This part carries the right edge of a fixed equipment shelf and hangs it from the front post of a 19-inch rack. Datum: centre of the bottom rack hole, on the post's front face.

- Rack holes 0, 31.75 and 76.2 mm up; M6 screws with 12 mm washers in the outer two.
- Room: 8.75 mm outboard, 5.95 mm down, 82.15 mm up. Behind the post face, stay at least 7.55 mm inboard.
- Floor: 1 mm mild steel, underside 5.15 mm up, ending 547 mm back. Its edge is 12.05 mm inboard until 26 mm back, then 14.55 mm. Vents start 41 mm inboard.
- Locate three 16 mm wide channels under the floor within 0.5 mm: ends 20.55 mm inboard, centres 108.25, 272.5 and 436.75 mm back.
- Load: 55 N m at the post, rear downward; or 38 N m with 250 N sideways.
- Pass 5 mm ties.
- Dry rooms; 4,000 a year.

The bottom screw sets the thickness. The ear pivots on its top edge, 82 mm above that screw, so 55 N m pulls it with 670 N. The washer's edge is 5 mm from the wall's mid-thickness. Over a 20 mm band, 2 mm sheet sees about 254 MPa and 1.5 mm about 430 MPa. I choose 2 mm S355MC, a cold-forming grade that takes the 2 mm inside radius, laser-cut and folded twice: ear outward, ledge inward.

The screw lies below the floor, so the wall's front runs down to the ear's foot as a heel. A 4 mm round-ended relief frees the ledge's fold behind it. A 20 mm MAG fillet under the floor's front corner joins floor and heel, and takes the sideways load to the ear.

The ledge laps the floor by 11.5 mm for spot welds, and its three 17 mm notches locate the channels. Bending fades rearward, so the wall drops at 45 degrees to a 30 mm tail. Oblong holes, 9 x 6.5 mm, absorb folding scatter; four 6.5 mm wall holes take ties.

The part in OpenSCAD (millimetres):

```openscad
/*
Right side. The wall's outer face lies at x = 0, the ear's front at y = 0 and its foot at z = 0.

The brief's datum lies at x = 10.05, y = 2, z = 5.85; x runs outboard, y rearward and z up.
*/

$fn = 96;
eps = 0.01;

PANEL_W = 482;
HEIGHT = 87.9;
RACK_COLUMNS = 465.1;
RACK_HOLE_Z = [for (z = [-38.1, -6.35, 38.1]) HEIGHT / 2 + z];
RACK_HOLE_L = 9;  // for M6 screws in cage nuts
RACK_HOLE_W = 6.5;
BODY_W = 445;  // passes the 450 between the posts
DEPTH = 549;
CORNER_R = 2;  // on corners that hands meet
DECK_T = 1;  // sheet thickness
DECK_TOP = 12;  // the floor's upper face, above the ear's foot
DECK_Z = DECK_TOP - DECK_T;
BAND_PITCH = 109.5;
SIDE_T = 2;  // the ears alone carry the rated load
SIDE_R = 2;  // inside bend radius
SIDE_BEND = SIDE_R + SIDE_T;
SIDE_Z = DECK_Z - SIDE_T;
EAR_W = (PANEL_W - BODY_W) / 2;
LEDGE_W = 16;  // the flange that carries the deck
HEEL_Y = 28;  // so far back the wall runs down to the ear's foot, and spreads the bottom screw's pull
RELIEF_W = 4;  // between heel and ledge; its round end rises above the deck
LEDGE_Y = HEEL_Y + RELIEF_W;
RELIEF_Z = SIDE_Z + SIDE_BEND;
TALL_L = 342;
TAIL_H = 30;
TAIL_TOP = SIDE_Z + TAIL_H;
TAIL_Y = TALL_L + HEIGHT - TAIL_TOP;  // the wall falls at 45 degrees
TIE_D = 6.5;
TIE_FRONT = 11;
TIE_REAR = 15;
TIE_PITCH = 40;
TIE_Z = (SIDE_Z + TAIL_TOP) / 2;
TIE_Y = concat([TIE_FRONT], [for (i = [0:2]) DEPTH - TIE_REAR - TIE_PITCH * i]);
RIB_L = 424;
RIB_W = 16;
RIB_Y = [for (bands = [-1.5, 0, 1.5]) DEPTH / 2 + bands * BAND_PITCH];
NOTCH_PLAY = 0.5;  // their ends lie in notches of the ledges, which locate them and space the sides
NOTCH_W = RIB_W + 2 * NOTCH_PLAY;
NOTCH_X = (BODY_W - RIB_L) / 2 - NOTCH_PLAY;
NOTCH_R = 1;

// Points on an arc about c, from angle a to angle b
function arc(c, r, a, b) =
    let (n = ceil($fn * abs(b - a) / 360))
    [for (i = [0:n]) let (t = a + (b - a) * i / n) c + r * [cos(t), sin(t)]];

// Section of a bend and its flange, w wide over the wall; a short leg reaches into the wall
module fold(w) {
    c = [SIDE_BEND, SIDE_BEND];
    polygon(concat(
        arc(c, SIDE_BEND, 180, 270),
        [[w, 0], [w, SIDE_T]],
        arc(c, SIDE_R, 270, 180),
        [[SIDE_T, SIDE_BEND + eps], [0, SIDE_BEND + eps]]
    ));
}

module slot(l, w) {
    hull()
        for (x = [-1, 1] * (l - w) / 2)
            translate([x, 0]) circle(d = w);
}

// Wall, with its heel and the tie holes
module wall() {
    translate([-SIDE_T, 0, 0])
        rotate([90, 0, 90])
            linear_extrude(SIDE_T)
                difference() {
                    polygon(concat(
                        [[SIDE_BEND, 0]],
                        arc([HEEL_Y - CORNER_R, CORNER_R], CORNER_R, -90, 0),
                        arc([HEEL_Y + RELIEF_W / 2, RELIEF_Z], RELIEF_W / 2, 180, 0),
                        [[DEPTH, RELIEF_Z]],
                        arc([DEPTH - CORNER_R, TAIL_TOP - CORNER_R], CORNER_R, 0, 90),
                        [[TAIL_Y, TAIL_TOP], [TALL_L, HEIGHT], [SIDE_BEND, HEIGHT]]
                    ));
                    for (y = TIE_Y)
                        translate([y, TIE_Z]) circle(d = TIE_D);
                }
}

// Front view of the ear, with the rack holes
module ear_outline() {
    difference() {
        polygon(concat(
            [[-SIDE_T - eps, 0]],
            arc([EAR_W - CORNER_R, CORNER_R], CORNER_R, -90, 0),
            arc([EAR_W - CORNER_R, HEIGHT - CORNER_R], CORNER_R, 0, 90),
            [[-SIDE_T - eps, HEIGHT]]
        ));
        for (z = RACK_HOLE_Z)
            translate([(RACK_COLUMNS - BODY_W) / 2, z]) slot(RACK_HOLE_L, RACK_HOLE_W);
    }
}

// Ear, folded outward
module ear() {
    intersection() {
        translate([-SIDE_T, 0, -eps])
            linear_extrude(HEIGHT + 2 * eps)
                fold(SIDE_T + EAR_W + eps);
        translate([0, SIDE_BEND + 2 * eps, 0])
            rotate([90, 0, 0])
                linear_extrude(SIDE_BEND + 3 * eps)
                    ear_outline();
    }
}

// Notches for the stiffeners
module notches() {
    for (y = RIB_Y)
        translate([-NOTCH_X - LEDGE_W / 2, y])
            offset(r = NOTCH_R) offset(delta = -NOTCH_R)
                square([LEDGE_W, NOTCH_W], center = true);
}

// Top view of the ledge; it runs on past the wall, so that only the free edge has round corners
module ledge_outline() {
    offset(r = CORNER_R) offset(delta = -CORNER_R)
        difference() {
            translate([-LEDGE_W, LEDGE_Y])
                square([LEDGE_W + CORNER_R + eps, DEPTH - LEDGE_Y]);
            notches();
        }
}

// Ledge, folded inward under the deck
module ledge() {
    intersection() {
        translate([0, DEPTH + eps, SIDE_Z])
            rotate([90, 0, 0])
                linear_extrude(DEPTH - LEDGE_Y + 2 * eps)
                    mirror([1, 0]) fold(LEDGE_W + eps);
        translate([0, 0, SIDE_Z - eps])
            linear_extrude(SIDE_BEND + 3 * eps)
                ledge_outline();
    }
}

union() {
    wall();
    ear();
    ledge();
}
```
